The rear blade of poultry shears carries the pivot, a thumb latch and a moulded finger loop; 200,000 are needed a year. With the pivot as datum and x along the other handle when open, the front blade's edge, 55 mm long from a bone notch to its tip 94 mm out, stands at 161° and closes 54° clockwise against it; a 5.1 mm hexagon keys the pivot screw, an M4 latch screw sits at (5, −20.6), 2 × 4 mm spring pins stand 1.4 mm out at (−9.2, 5.3) and (2.6, −25.2), and half of a coil 3.85 mm high, 12.3 to 16.5 mm in diameter, sinks in with a 6 mm tangent leg at 170°. Fingers pull with 300 N on a plastic loop bar 8 mm wide through (34, −73), (47, −90) and (70, −118), mould pins locate the steel at (46.8, −90.4) and (69.7, −121.9), and dishwashers wash it.

The edge has to stay sharp and the tang must stiffen a thin plastic bar, so I use stainless 420, blanked from strip, hardened and then ground. It is 3.2 mm thick: the 2.1 mm spring groove leaves a 1.1 mm floor.

The edge is bellied, with a 30° bevel on the back and a narrow 55° one at the edge itself. The inner face is bowed by 0.1 mm, so that the blades touch only behind the pivot and where the edges cross.

A 5.2 mm hexagonal hole keys the screw. The pin holes go right through, so they can be drilled.

Below the latch the tang narrows to a finger that follows the loop bar and hooks round its end. At a 5.7 mm wide section, with the load 40 mm beyond, it sees 300 × 40/17.3 = 690 MPa, which the hardened steel bears. Two 1.5 mm holes take the mould pins' spigots, and a 4.2 mm hole keys the plastic at the neck.

The model, in FreeCAD:

```python
"""Rear blade."""

import math
import FreeCAD as App
import Part
from FreeCAD import Vector

BLADE_T = 3.2
BOW, RIDE, BOW_END, BOW_W = 0.1, 15, 97, 50
EDGE_STOCK, EDGE_ANGLE = 0.5, 55  # the blanked edge is ground away by a narrow, steep bevel that runs through the inner face
LAND, BEVEL_REACH, WHEEL_LEAD = 0.3, 8, 2
REAR_EDGE = [(-30, 91), (-26, 44), (-15.6, 8.3)]
REAR_LOBE = [(-12.1, -4.6), (-7.5, -10)]  # covers the groove in the front blade that the pin beside the pivot runs in
REAR_SPINE = [(14, -28), (13.7, -14), (12.5, -3.5), (7.1, 13), (0.3, 29), (-10, 49.5), (-19.8, 70.5), (-28.1, 91.4)]
REAR_BEVEL, REAR_BEVEL_L, REAR_RUN_OUT = 30, 77, (8, -55)  # on the back, sharp right past the bone notch
FACET_EDGE = [(-23.4, 92), (-15, 61), (-1.9, 36)]  # the facet along the rear spine rises from this line, just outside the blade
FACET_ANGLE, FACET_DROP, FACET_RUN_OUT = 20, 2.2, (12, 50)
TIP_R = 0.7
CORNER_R = 1.7
KEY_D = 4.2
REAR_TANG_LEFT = [(6, -40.3), (-0.3, -58), (-0.2, -67), (3.9, -67), (6, -60.3)]
REAR_FINGER = ([(13, -58.8), (20.5, -60.4), (25.4, -65), (32, -75.4), (45.3, -92.5), (57, -104.4), (65.3, -112), (67.7, -118.5), (66.3, -124.3), (62.8, -127.9), (58.8, -129.6)],
               [(59.6, -133.2), (65, -131), (70.5, -125.5), (72.8, -117), (69.8, -110), (60, -100.6), (47.4, -87.2), (36.1, -71.5), (27.2, -56)])
REAR_KEY = (12.5, -49)
FINGER_HOLES, FINGER_HOLE_D = [(46.8, -90.4), (69.7, -121.9)], 1.5  # the loop's mould locates the finger by them
WIRE_W = 2.1
COIL_R = 7.2
LEG = 6
COIL_START = 170
GROOVE_R, GROOVE_W, GROOVE_DEPTH, LEG_SLOT_W, SLOT_START = 7.15, 2.6, 2.1, 2.4, 2
PIN_D = 2
PIN_R = 10.6
PIN_ANGLE = 150
PARK_R = 5.2
PARK_ANGLE = 220
PIVOT_SLOT_ANGLE = 11
HEX_HOLE = 5.2
LATCH_AT = (5, -20.6)
LATCH_ANGLE = 22
LATCH_M = 4


def polar(radius, angle):
    return Vector(radius * math.cos(math.radians(angle)), radius * math.sin(math.radians(angle)), 0)


def heading(point):
    return math.degrees(math.atan2(point[1], point[0]))


def line(a, b):
    return Part.LineSegment(a, b).toShape()


def arc(a, b, c):
    return Part.Arc(a, b, c).toShape()


def spline(points):
    curve = Part.BSplineCurve()
    curve.interpolate(points)
    return curve.toShape()


def rounding(before, after, radius):
    """The parameters where the rounding touches each of two edges, and its centre."""
    u, v = before.LastParameter, after.FirstParameter
    for _ in range(40):
        t, s = before.tangentAt(u), after.tangentAt(v)
        sine = t.cross(s).z
        side = Vector(0, 0, math.copysign(radius, sine))
        gap = after.valueAt(v) + side.cross(s) - before.valueAt(u) - side.cross(t)
        u += gap.cross(s).z / sine / before.derivative1At(u).Length
        v -= t.cross(gap).z / sine / after.derivative1At(v).Length
    return u, v, before.valueAt(u) + side.cross(before.tangentAt(u))


def round_corners(edges, radius, *points):
    """Round the corners at these points of a closed loop of edges."""
    edges = list(edges)
    for point in points:
        corner = Vector(*point)
        i = min(range(len(edges)), key=lambda n: (edges[n].valueAt(edges[n].FirstParameter) - corner).Length)
        before, after = edges[i - 1], edges[i]
        u, v, centre = rounding(before, after, radius)
        start, end = before.valueAt(u), after.valueAt(v)
        middle = centre + (start + end - centre * 2).normalize() * radius
        edges[i - 1] = before.Curve.toShape(before.FirstParameter, u)
        edges[i] = after.Curve.toShape(v, after.LastParameter)
        edges = [*edges[:i], arc(start, middle, end), *edges[i:]]
    return edges


def wheel_path(edge, radius, turn):
    """The line that a bevel rises from: it leads in at the tip, follows the edge and turns away from the blade."""
    start, end = edge.valueAt(edge.FirstParameter), edge.valueAt(edge.LastParameter)
    lead = line(start - edge.tangentAt(edge.FirstParameter) * WHEEL_LEAD, start)
    direction = heading(edge.tangentAt(edge.LastParameter))
    middle, last = (
        end + polar(2 * radius * math.sin(math.radians(abs(part) / 2)), direction + part / 2)
        for part in (turn / 2, turn)
    )
    return [lead, edge, arc(end, middle, last)]


REAR_ARC, FACET_ARC = (arc(*(Vector(*p) for p in points)) for points in (REAR_EDGE, FACET_EDGE))
BEVEL_ARC = REAR_ARC.Curve.toShape(REAR_ARC.FirstParameter, REAR_ARC.getParameterByLength(REAR_BEVEL_L))
REAR_PATH = wheel_path(BEVEL_ARC, *REAR_RUN_OUT)
FACET_PATH = wheel_path(FACET_ARC, *FACET_RUN_OUT)


def wedge(path, side, z, angle):
    """What the wheel takes off: it rises from z on the path toward side (1 left, -1 right), or falls if the angle is negative."""
    slope = math.tan(math.radians(angle))
    lead = path[0]
    start = lead.valueAt(lead.FirstParameter)
    across = polar(1, heading(lead.tangentAt(lead.FirstParameter)) + 90 * side)
    section = [start + across * out + Vector(0, 0, z + slope * up) for out, up in ((-1, -1), (BEVEL_REACH, BEVEL_REACH), (-1, BEVEL_REACH))]
    return Part.Wire(path).makePipeShell([Part.makePolygon([*section, section[0]])], True, False)


def hollow(tip):
    """What the wheel takes off the inner face to bow it."""
    y = -BOW_W / 2
    start, middle, end = Vector(-RIDE, y, 0), Vector((BOW_END - RIDE) / 2, y, -BOW), Vector(BOW_END, y, 0)
    top_end, top_start = Vector(BOW_END, y, 1), Vector(-RIDE, y, 1)
    profile = Part.Wire([arc(start, middle, end), line(end, top_end), line(top_end, top_start), line(top_start, start)])
    block = Part.Face(profile).extrude(Vector(0, BOW_W, 0))
    block.rotate(Vector(0, 0, 0), Vector(0, 0, 1), heading(tip))
    return block


def spring_seat(angle, way):
    """The ring groove and a leg's slot in an inner face."""
    leg_angle = angle + 90 * way
    root = polar(COIL_R + WIRE_W / 2 - LEG_SLOT_W / 2, angle)
    bottom = Vector(0, 0, -GROOVE_DEPTH)
    ring = Part.makeCylinder(GROOVE_R + GROOVE_W / 2, GROOVE_DEPTH, bottom).cut(
        Part.makeCylinder(GROOVE_R - GROOVE_W / 2, GROOVE_DEPTH, bottom))
    a, b = root + polar(SLOT_START, leg_angle), root + polar(LEG, leg_angle)
    ahead, side = polar(LEG_SLOT_W / 2, leg_angle), polar(LEG_SLOT_W / 2, leg_angle + 90)
    slot = Part.Wire([
        line(a - side, b - side),
        arc(b - side, b + ahead, b + side),
        line(b + side, a + side),
        arc(a + side, a - ahead, a - side),
    ])
    return ring.fuse(Part.Face(slot).extrude(bottom)).removeSplitter()


PINS = [polar(PIN_R, PIN_ANGLE), Vector(*LATCH_AT) + polar(PARK_R, LATCH_ANGLE + PARK_ANGLE)]


def rear_outline():
    edge = [*((x - EDGE_STOCK, y) for x, y in REAR_EDGE[:-1]), REAR_EDGE[-1]]
    start, middle, end = (Vector(*p) for p in edge)
    lobe, tang, left, right, spine = ([Vector(*p) for p in points] for points in (REAR_LOBE, REAR_TANG_LEFT, *REAR_FINGER, REAR_SPINE))
    outline = [
        arc(start, middle, end),
        arc(end, *lobe),
        *(line(a, b) for a, b in zip([lobe[-1], *tang], tang)),
        spline([tang[-1], *left]),
        line(left[-1], right[0]),
        spline(right),
        line(right[-1], spine[0]),
        spline(spine),
        line(spine[-1], start),
    ]
    outline = round_corners(outline, TIP_R, edge[0], REAR_SPINE[-1])
    outline = round_corners(outline, CORNER_R, REAR_FINGER[0][-1], REAR_FINGER[1][0], REAR_LOBE[-1], *REAR_TANG_LEFT, REAR_SPINE[0])
    return Part.Wire(outline)


def make_rear_blade():
    down = Vector(0, 0, -BLADE_T)
    hex_corner_r = HEX_HOLE / 2 / math.cos(math.radians(30))
    hexagon = Part.makePolygon([polar(hex_corner_r, PIVOT_SLOT_ANGLE + 60 * (i % 6)) for i in range(7)])
    blade = Part.Face(rear_outline()).extrude(down)
    blade = blade.cut(Part.Face(hexagon).extrude(down))
    blade = blade.cut(spring_seat(COIL_START, 1))
    for points, diameter in (([REAR_KEY], KEY_D), (PINS, PIN_D), (FINGER_HOLES, FINGER_HOLE_D), ([LATCH_AT], LATCH_M)):
        for point in points:
            blade = blade.cut(Part.makeCylinder(diameter / 2, BLADE_T, Vector(point[0], point[1], -BLADE_T)))
    blade = blade.cut(wedge(REAR_PATH, 1, -LAND, -REAR_BEVEL))
    blade = blade.cut(wedge(REAR_PATH, 1, 0, -EDGE_ANGLE))
    blade = blade.cut(wedge(FACET_PATH, -1, -FACET_DROP, FACET_ANGLE))
    return blade.cut(hollow(REAR_EDGE[0]))


result = make_rear_blade()
Part.show(result)
```
